- Trim for the front edge of a radio knob: it should look like solid polished metal and protect the corner from wear.
- Datum: the centre of the knob's front face, depths measured back from it.
- The ABS knob has a raised disc, 23.4 mm across, at depth 0. Round it lies a shoulder at depth 0.4 mm.
- Outside, the knob is 26.9 mm across at the shoulder, 27.0 mm at depth 3.5 mm and 27.4 mm at its rear, depth 13.5 mm. The corner at the shoulder has a radius of 1.4 mm.
- Fingers turn the knob by this edge, so nothing sharp may be exposed.
- It is never removed. Dry room, skin contact.
- Two per set: 100,000 a year.

A thin shell over the corner looks solid and needs little metal. I draw it from 0.4 mm brass C260, which is soft enough for a shallow cup, and polish it. Sweat from the fingers would soon dull bare brass, so the polished outside then gets a clear stoved lacquer, some 0.01 mm thick.

The 0.4 mm sheet fills the shoulder, so the ring's face lies level with the knob's disc. Its opening is 23.6 mm, which leaves 0.1 mm round the disc. It is pierced after drawing, so that the draw cannot pull the hole out of round.

The skirt is 28 mm across and 3.5 mm deep, enough to wrap the corner and give cement a cylinder to hold. It opens by about 1° towards the rear, so it leaves the punch and slides onto the knob, with some 0.1 mm for cement. The outer corner has a 1.8 mm radius: the knob's 1.4 mm plus the sheet. It is comfortable to the fingers and easy to draw. The rear edge stands 0.5 mm proud of the knob, so polishing must round it.

The model, in CadQuery:

```python
"""Small ring."""

import cadquery as cq

BRASS_T = 0.4
SMALL_D = 28
SMALL_FACE = 23.6
RING_DEPTH = 3.5
RING_R = 1.8


def ring_cup(d, inside, depth):
    r = d / 2 - inside
    return (
        cq.Workplane("XZ")
        .polyline([
            (0, -inside),
            (r - 0.06, -inside),
            (r - 0.06 + 0.017 * (depth - inside), -depth),
            (0, -depth),
        ])
        .close()
        .revolve(360, (0, 0, 0), (0, 1, 0))
        .faces(">Z")
        .edges()
        .fillet(RING_R - inside)
    )


d = SMALL_D
face = SMALL_FACE

ring = (
    ring_cup(d, 0, RING_DEPTH)
    .cut(ring_cup(d, BRASS_T, RING_DEPTH))
    .faces(">Z")
    .workplane(origin=(0, 0, 0))
    .hole(face)
)

result = ring
```
